Four of these hold an upright 22 mm handle tube to the flat side wall of a rolling cabinet, 320 a year in all. At each one an M6 bolt runs square through the tube and the wall, with the tube's axis 17 mm from the wall's face and a button head 10.5 mm across on the outer side. When somebody pushes the handle with 200 N, an upper collar passes about 205 N to the wall, in either direction, outdoors and in all weathers.

The collar has to turn a round tube into two flat faces, one for the wall and one for the bolt head. I print it in PA12: the saddle, the foot and the cross hole come in one piece, and 320 a year don't call for a tool. Nylon also keeps the steel tube off the wall's paint.

A sleeve 36 mm long and 27 mm across surrounds the tube, with 0.3 mm of play so that it slides on from the end. The foot is 24 mm wide and as long as the sleeve. At 205 N it presses on the wall with only 0.24 MPa. Outside, a 13 mm boss rises to 14.5 mm from the tube's axis, and gives the bolt head a flat seat instead of a curved one. The bolt clamps the lot, so the print is mostly in compression.

CAD program (CadQuery, mm):

```python
"""Trolley collar."""

import cadquery as cq

WIDTH = 400
TROLLEY_X = 217
TROLLEY_D = 22


def make_trolley_collar():
    foot = WIDTH / 2 - TROLLEY_X
    collar = (
        cq.Workplane("XY")
        .circle((TROLLEY_D + 5) / 2)
        .extrude(18, both=True)
        .union(cq.Workplane("XY").box(-foot, 24, 36).translate((foot / 2, 0, 0)))
        .union(cq.Workplane("YZ").circle(13 / 2).extrude(14.5))
        .cut(cq.Workplane("XY").circle((TROLLEY_D + 0.3) / 2).extrude(18, both=True))
        .cut(cq.Workplane("YZ", origin=(foot, 0, 0)).circle(6.5 / 2).extrude(15 - foot))
    )
    return collar


result = make_trolley_collar()
```
